A truck's plastic hood, with its control panel about 15 kg, hangs on two cross members, one above the other. Both are this part: 600 a year.

Datum: the truck's centre line and the plane of the hood's rim; forward is toward the hood, square to that plane. The rim leans back 6.5° from plumb, and both cross members lie square to it, so their front edges are tilted up by as much.
- Side posts: inner faces at x = ±441. They offer a weld from about 20 behind the rim plane backward.
- The hood has two hooks at x = ±189. Their fingers, 10 wide, lie from 160 to 172 forward and drop in from above; the hood's weight rests beside them.
- The control panel's back is at 185 forward.
- Panel switches and cables fill the middle, out to x = ±160, in front of the rim plane.
- A cable tray is screwed on from above with M5 at x = -105 and x = 100, 40 behind the rim plane.
- Removing the hood must need no tool at these hooks.

The middle must stay open, so the part is a crossbar behind the rim plane with two arms that reach forward at the hooks. The bar is 50 deep, from 65 to 15 behind the plane, and 882 long, which fills the gap between the posts.

The arms start at x = ±168, clear of the switches, and end at 183, 2 mm short of the panel. They widen from 40 mm at the tip to 82 at the root, where corners of 15 and 20 mm spread the stress. With 37 N on each arm the root sees about 5 MPa and the bar's ends less than 15, so there is plenty in hand when someone leans on the hood.

Slots of 12 x 13 mm take the 10 x 12 fingers with 1 mm of play on each side across, so two ribs and two hooks go together without forcing.

Laser-cut S235, 10 mm thick, gives a firm seat for the hooks and enough thread for M5. It stays flat; only two holes are tapped.

CAD program (CadQuery, mm):

```python
"""Panel rib: x runs across from the truck's centre line, z forward from the rim plane, y up from the middle of the plate."""

import cadquery as cq

HALF = 450
RIB_T = 10
PANEL_SCREW_X = 189
RIB_TIP = 183
HOOK_T = 10
HOOK_FINGER = (160, 172)
TRAY_SCREW_X = (-105, 100)
TRAY_SEAT = -40
SKIN_T = 3
POST_T = 6
POST_X = HALF - SKIN_T - POST_T
SIDES = (1, -1)


def symmetric(half):
    """An outline from its right half."""
    return [*half, *((-x, z) for x, z in reversed(half))]


(back, front), wing = HOOK_FINGER, PANEL_SCREW_X - 21
rib = (
    cq.Workplane("XZ")
    .polyline(symmetric([(POST_X, -65), (POST_X, -15), (250, -15), (PANEL_SCREW_X + 19, RIB_TIP), (wing, RIB_TIP), (wing, -15)]))
    .close()
    .extrude(RIB_T / 2, both=True)
)
for x, radius in ((250, 20), (wing, 15)):
    for s in SIDES:
        rib = rib.edges(cq.selectors.NearestToPointSelector((s * x, 0, -15))).fillet(radius)

hooks = (
    cq.Workplane("XZ")
    .pushPoints([(s * PANEL_SCREW_X, (back + front) / 2) for s in SIDES])
    .rect(HOOK_T + 2, front - back + 1)
    .extrude(RIB_T, both=True)
)
tray_screws = (
    cq.Workplane("XZ")
    .pushPoints([(x, TRAY_SEAT) for x in TRAY_SCREW_X])
    .circle(5 / 2)
    .extrude(RIB_T, both=True)
)

result = rib.cut(hooks).cut(tray_screws)
```
